We need the inner, fixed length of a drone's arm. Six of them run out level from the centre, 60° apart, and carry the rotors.

Radii are from the aircraft's centre:
- Two hub plates, 270 mm across, hold the inner end from above and below.
- At 370 mm a post and two ring tubes are welded on. Near the outer end a brace comes up to the underside, a latch is welded on top, and four of the six arms take a cross rail at the side.
- At 732 mm a joint collar closes the end. Plates and collar will be made to suit your tube.
- Two cables and a fuel hose, each 6 mm, lie inside in loose turns 36 mm across overall. The hose enters from one side at 290 mm, in a grommet for a 22 mm hole.

The rotor pulls up with 469 N at 1,015 mm; assume the post passes on no bending. Expect engine vibration, rain and heat. 180 a year.

Bending decides the section. From the rotor to the post it is 469 N × 645 mm = 303 N m. A 48 × 1.5 mm tube has 2,470 mm³, so it sees 122 MPa against 205 MPa yield for 304 stainless, which keeps its strength when welded. A 38 × 1.5 tube would see 200 MPa, and its 35 mm bore wouldn't take the coiled lines.

The tube is sawn square to 662 mm, from 70 to 732 mm radius. Starting at 70 mm keeps the six inner ends clear of each other and still leaves 65 mm between the hub plates to weld.

The 22 mm hose hole goes through one wall only, 220 mm from the inner end. It sits at the side, where vertical bending is least, and costs about 2% of the bending strength. All the other tubes are notched to fit this one, so it needs no further cuts.

CAD program (CadQuery, mm):

```python
"""Root tube. z runs outward along the arm from the tube's inner end, which lies 70 mm from the aircraft's centre; x is vertical, and the hose hole is at +y."""

import cadquery as cq

ARM_D, ARM_WALL = 48, 1.5
ROOT_FROM = 70
JOINT_R = 762
SOCKET_L = 30
ARM_PORT_D, HOSE_PORT_R = 22, 290

tube = cq.Workplane("XY").circle(ARM_D / 2).circle(ARM_D / 2 - ARM_WALL).extrude(JOINT_R - SOCKET_L - ROOT_FROM)
port = cq.Workplane("XZ").center(0, HOSE_PORT_R - ROOT_FROM).circle(ARM_PORT_D / 2).extrude(-ARM_D)

result = tube.cut(port)  # the fuel hose enters at the side
```
